- Purpose: holds a bundle of cables away from a cart's gear motor, between a rib and the motor's terminals.
- Coordinates: y from the cart's centreline, z from the floor. A beam's face at y 1,204 is the only thing to fix it to, by welding.
- Three cables, 15, 6 and 5 across, run along x side by side. They come from an opening in the rib that is centred on y 1,290, z 258.
- They pass through a standard oval rubber grommet for an opening of 130 x 56.
- The gearbox's side is at y 1,414. Stay at least 30 away.
- Load: the cables' weight and the odd tug by hand. Indoor use, 40 pieces a year.

A small plate that stands out from the beam is all this takes. It is laser-cut from S235, 7.94 thick, and welded along one edge.

The grommet sets the opening: an oval of 130 x 56, in line with the one in the rib. I leave 20 of plate above, below and at the free end, enough for the grommet's lip and for a tug. The plate is then 171 long and 96 high, and ends at y 1,375. That is 39 from the gearbox.

At the root, 21 of plate remain between the opening and the beam, so the weld's bead stays clear of the grommet's lip.

The two outer corners are rounded to R40, so nothing sharp points at the cables or at a hand that reaches in. The bracket is painted with the frame, and the grommet goes in afterwards.

The model, in build123d:

```python
"""Cable bracket. Keeps the cables off the drive set. Drawn flat: x here is the cart's y, y is its z, and the middle of the plate's thickness is z = 0."""

from build123d import *

T_WEB = 7.94
ROOT_Y = 1200
WINDOW_R = 40
PORT = (130, 56)
PORT_Y = 1290
PORT_Z = 258
PORT_RIM = 20
RIB_START_Y = ROOT_Y + T_WEB / 2


def panel(x0, x1, y0, y1, radius=0):
    with BuildSketch() as outline:
        with Locations(((x0 + x1) / 2, (y0 + y1) / 2)):
            RectangleRounded(x1 - x0, y1 - y0, radius) if radius else Rectangle(x1 - x0, y1 - y0)
    return outline.sketch


def port(centre):
    with BuildSketch() as opening:
        with Locations((centre, PORT_Z)):
            SlotOverall(*PORT)
    return opening.sketch


half = PORT[1] / 2 + PORT_RIM
with BuildPart() as bracket:
    with BuildSketch() as outline:
        add(panel(RIB_START_Y, PORT_Y + PORT[0] / 2 + PORT_RIM, PORT_Z - half, PORT_Z + half))
        fillet(outline.vertices().group_by(Axis.X)[-1], WINDOW_R)
        add(port(PORT_Y), mode=Mode.SUBTRACT)
    extrude(amount=T_WEB / 2, both=True)

result = bracket.part
```
